Two of these plates, set 100 mm apart, hold a manipulator's upright yaw hub out in front of a cross wall. Heights count from the wrist pivot's level, lengths from the wall's front face. The wall runs from -90 to 200 mm. The hub, 100 mm across, stands at 210 mm, and two 20 mm decks between the plates lie at -82 to -62 and 30 to 50 mm. A 25 mm side plate lies against each outer face beside the wall. The swinging wrist has a lower ear whose top is at -98 mm and an upper ear at 95 to 120 mm, of 82 mm radius about the hub. The wrist loads the hub with 8.9 kNm, nose down, and 8.8 kN; 24 plates are needed a year.

The pair is a short bracket, deepest where the moment is greatest. I cut each plate from 20 mm S355 by laser, 235 mm long, so that it passes the hub's axis and can be welded along the hub.

The lower edge runs straight at -90 mm, 8 mm above the lower ear. Near the hub the top is at 58 mm, well under the upper ear. From 150 mm back it climbs as a gusset to 175 mm at the wall, far enough behind the ear's circle to stay clear.

The weakest section is where the gusset begins. There the moment is 8.9 + 8.8 × 0.06 = 9.4 kNm on two plates 148 mm deep: 9.4 kNm / 146,000 mm³ = 64 MPa, without counting the decks. A 70 mm hole sits further back, where the plate is some 227 mm deep. Free corners are rounded.

The part in FreeCAD (millimetres):

```python
"""Nose plate. Its gusset rises to the side plate."""

import math
import FreeCAD as App
import Part
from FreeCAD import Vector

KNUCKLE_R = 90
NOSE_TOP = 58
NOSE_PLATE_T = 20
NOSE_PLATE_L = 235
KNUCKLE_HOLE = ((85, -14), 70)


def outline(*corners):
    """A counter-clockwise polygon; a corner (x, y, r) is rounded."""
    points = [Vector(c[0], c[1], 0) for c in corners]
    bends = []
    for k, here in enumerate(points):
        if len(corners[k]) < 3:
            bends.append((here,))
            continue
        r = corners[k][2]
        back = (points[k - 1] - here).normalize()
        ahead = (points[(k + 1) % len(points)] - here).normalize()
        half = back.getAngle(ahead) / 2
        start = here + back * (r / math.tan(half))
        middle = here + (back + ahead).normalize() * (r / math.sin(half) - r)
        end = here + ahead * (r / math.tan(half))
        bends.append((start, middle, end))
    edges = []
    for bend, after in zip(bends, bends[1:] + bends[:1]):
        if len(bend) == 3:
            edges.append(Part.Arc(*bend).toShape())
        edges.append(Part.LineSegment(bend[-1], after[0]).toShape())
    return Part.Face(Part.Wire(edges))


plate = outline(
    (0, -KNUCKLE_R),
    (NOSE_PLATE_L, -KNUCKLE_R, 10),
    (NOSE_PLATE_L, NOSE_TOP, 10),
    (150, NOSE_TOP, 10),
    (90, 135, 30),
    (0, 175),
).extrude(Vector(0, 0, NOSE_PLATE_T))
(x, y), d = KNUCKLE_HOLE
hole = Part.makeCylinder(d / 2, NOSE_PLATE_T + 2, Vector(x, y, -1))

result = plate.cut(hole)
Part.show(result)
```
